Design the belt wheel that spins a ball screw nut to lift a robot's tool shaft. It hangs under the nut, whose lower face and axis are the datum.

- Nut: 19 mm centring bore, at least 1.5 mm deep; six M4 threads on a 25 mm circle.
- Shaft through the middle: 16 mm, must not touch.
- Belt: HTD 5M, 10 mm wide, its middle 7 mm below the datum; 24 teeth. The motor's wheel has a flange under the belt only.
- Another wheel, turning at a different speed, has its top 16 mm below the datum.
- Lift force: 400 N peak at 20 mm lead. Speed: up to 5,900 rpm.
- Nut and wheel are lowered together into the belt.
- Room: 66 mm bore around it, open toward the motor.
- 1,200 a year.

Height is the tight limit. An 11 mm toothed rim and a 1.5 mm flange leave 3.5 mm above the next wheel. Button heads, 2.2 mm high, fit there; M4 cap heads, 4 mm high, would not.

The flange is on top, so the wheel enters the belt from above, and the motor's flange guards the lower edge. A 1.5 mm spigot centres the wheel in the nut, which matters at 5,900 rpm. The 17 mm bore clears the shaft by 0.5 mm all round.

The torque is small: 400 × 0.02 / 2π = 1.3 N m. Turned 6061-T6 with milled teeth is ample. The screw holes come close to the rim, so a tooth stands outside each one. A groove there would leave only 1.6 mm of metal.

CAD program (build123d, mm):

```python
"""Screw nut pulley, about the shaft's axis. The nut's lower face, the datum, lies at z = 277."""

import math
from collections import namedtuple
from functools import cache
from build123d import *

UP = (0, 0, 1)
Holes = namedtuple("Holes", "name kind d depth into at")  # kind: drill, flat, ream, sink, tap (blind) or tap through


def ring_of(circle, angles, z, x=0):
    """Points on a bolt circle of that diameter."""
    return [(x + circle / 2 * math.cos(math.radians(a)), circle / 2 * math.sin(math.radians(a)), z) for a in angles]


def evenly(count, first=0):
    return [first + 360 * k / count for k in range(count)]


LEAD_IN = 0.5
PILOT_PLAY = 0.03
PITCH = {3: 0.5, 4: 0.7, 5: 0.8, 6: 1}  # ISO 261 coarse
CLEAR = {3: 3.4, 4: 4.5, 5: 5.5, 6: 6.6, 8: 9}  # ISO 273 medium
SINK = {3: 6.8, 4: 9.1, 5: 11.3, 6: 13.5}  # for ISO 10642 heads
DRILL_POINT = 0.3  # length of a 118 degree point, in diameters
SCREW_FACE = 277
SCREW_SPIGOT = 19
SPIGOT_LONG = 1.5
BELT_PITCH = 5
PITCH_LINE = 0.57
GROOVE_DEEP, GROOVE_R, GROOVE_FLARE, TOOTH_R, RIM_STOCK = 2.2, 1.6, 7, 0.5, 0.1  # its groove: bottom radius, flank angle, tip radius
J3_TEETH = (24, 22)
PULLEY_WIDE, PULLEY_FLANGE, PULLEY_BORE = 11, 1.5, 17
J3_PULLEY_Z = SCREW_FACE - PULLEY_FLANGE - PULLEY_WIDE
J3_PULLEY_HOLES = Holes("screw nut", "drill", CLEAR[4], PULLEY_WIDE + PULLEY_FLANGE, UP, ring_of(25, evenly(6), J3_PULLEY_Z))


def tip_radius(teeth):
    return teeth * BELT_PITCH / math.tau - PITCH_LINE


def tangents(circles):
    """For each circle of an outline: the points where the outline meets it, is half way round it and leaves it."""
    ways = [math.atan2(b[1] - a[1], b[0] - a[0]) - math.acos((a[2] - b[2]) / math.dist(a[:2], b[:2]))
            for a, b in zip(circles, circles[1:] + circles[:1])]
    arcs = []
    for (x, y, r), come, go in zip(circles, ways[-1:] + ways, ways):
        turn = (go - come) % math.tau if r > 0 else -((come - go) % math.tau)
        arcs.append([(x + r * math.cos(a), y + r * math.sin(a)) for a in (come, come + turn / 2, go)])
    return arcs


def outline(circles, z=0, inset=0):
    """A sketch at height z: arcs of the circles, joined by their tangents."""
    arcs = tangents([(x, y, r - inset) for x, y, r in circles])
    with BuildSketch(Plane.XY.offset(z)) as sketch:
        with BuildLine():
            for arc, following in zip(arcs, arcs[1:] + arcs[:1]):
                ThreePointArc(*arc)
                Line(arc[2], following[0])
        make_face()
    return sketch.sketch


def disc(d, z, x=0, y=0):
    with BuildSketch(Plane(origin=(x, y, z))) as sketch:
        Circle(d / 2)
    return sketch.sketch


def half_section(points, x=0):
    """A sketch to revolve, from (r, z) points about an upright axis at x."""
    with BuildSketch(Plane.XZ) as sketch:
        with BuildLine():
            Polyline(*[(x + r, z) for r, z in points], close=True)
        make_face()
    return sketch.sketch


def pilot_depth(holes):
    """A blind thread is drilled three pitches deeper than it is tapped."""
    return holes.depth + 3 * PITCH[holes.d]


def reamer_drill(d):
    return round(d - 0.2, 1)


def sink_mouth(holes):
    return next(mouth for size, mouth in SINK.items() if CLEAR[size] == holes.d)


def drill(*patterns):
    """Cuts the hole patterns out of the part that is being built."""
    for holes in patterns:
        r, deep = holes.d / 2, holes.depth
        wall = [(r, 0), (r, deep), (0, deep)]
        if holes.kind == "tap":
            core = holes.d - PITCH[holes.d]
            wall[2:] = [(core / 2, deep), (core / 2, pilot_depth(holes)), (0, pilot_depth(holes) + DRILL_POINT * core)]
        elif holes.kind == "ream":
            core = reamer_drill(holes.d)
            wall = [(r + LEAD_IN, 0), (r, LEAD_IN), (r, deep), (core / 2, deep), (core / 2, deep + 1), (0, deep + 1 + DRILL_POINT * core)]
        elif holes.kind == "sink":
            wall[:1] = [(sink_mouth(holes) / 2, 0), (r, sink_mouth(holes) / 2 - r)]
        tool = Solid.revolve(half_section([(0, 0), *wall]).face(), 360, Axis.Z)
        add([Plane(origin=at, z_dir=holes.into).location * tool for at in holes.at], mode=Mode.SUBTRACT)


def broken(profile, size=LEAD_IN):
    """A turned profile of (r, z) corners; a corner with a third item is chamfered."""
    points = []
    for before, corner, after in zip(profile[-1:] + profile, profile, profile[1:] + profile[:1]):
        if len(corner) == 2:
            points.append(corner)
        else:
            points += [tuple(c + size * (n - c) / math.dist(corner[:2], near[:2]) for c, n in zip(corner[:2], near)) for near in (before, after)]
    return points


C = "chamfer"


def pulley_rim(teeth, z, flange_above):
    """The rim as turned, from bottom to top. A belt runs between one pulley's flange below and the other's above."""
    r, top = tip_radius(teeth) + RIM_STOCK, z + PULLEY_WIDE
    flange = round(tip_radius(teeth) + 2.5)
    if flange_above:
        return [(r, z, C), (r, top), (flange, top), (flange, top + PULLEY_FLANGE)]
    return [(flange, z - PULLEY_FLANGE), (flange, z), (r, z), (r, top, C)]


SCREW_PULLEY_PROFILE = broken([(PULLEY_BORE / 2, J3_PULLEY_Z), *pulley_rim(J3_TEETH[0], J3_PULLEY_Z, True), ((SCREW_SPIGOT - PILOT_PLAY) / 2, SCREW_FACE),
                               ((SCREW_SPIGOT - PILOT_PLAY) / 2, SCREW_FACE + SPIGOT_LONG, C), (PULLEY_BORE / 2, SCREW_FACE + SPIGOT_LONG)])


def groove_circles(teeth, turn=0):
    """One groove: the rounded tip before it, its bottom, and the tip after it."""
    bottom, tip = tip_radius(teeth) - GROOVE_DEEP + GROOVE_R, tip_radius(teeth) - TOOTH_R
    half = GROOVE_FLARE + math.degrees(math.asin((GROOVE_R + TOOTH_R - bottom * math.sin(math.radians(GROOVE_FLARE))) / tip))
    return [(*ring_of(2 * centre, [turn + angle], 0)[0][:2], r) for centre, angle, r in ((tip, -half, TOOTH_R), (bottom, 0, -GROOVE_R), (tip, half, TOOTH_R))]


def cut_grooves(teeth, z, first=0):
    toothed = outline([circle for turn in evenly(teeth, first) for circle in groove_circles(teeth, turn)], z)
    extrude(disc(2 * tip_radius(teeth) + 2, z) - toothed, PULLEY_WIDE, UP, mode=Mode.SUBTRACT)


@cache
def make_screw_nut_pulley():
    with BuildPart() as pulley:
        revolve(half_section(SCREW_PULLEY_PROFILE), Axis.Z)
        cut_grooves(J3_TEETH[0], J3_PULLEY_Z, 180 / J3_TEETH[0])  # a tooth stands over each screw hole
        drill(J3_PULLEY_HOLES)
    return pulley.part


result = make_screw_nut_pulley()
```
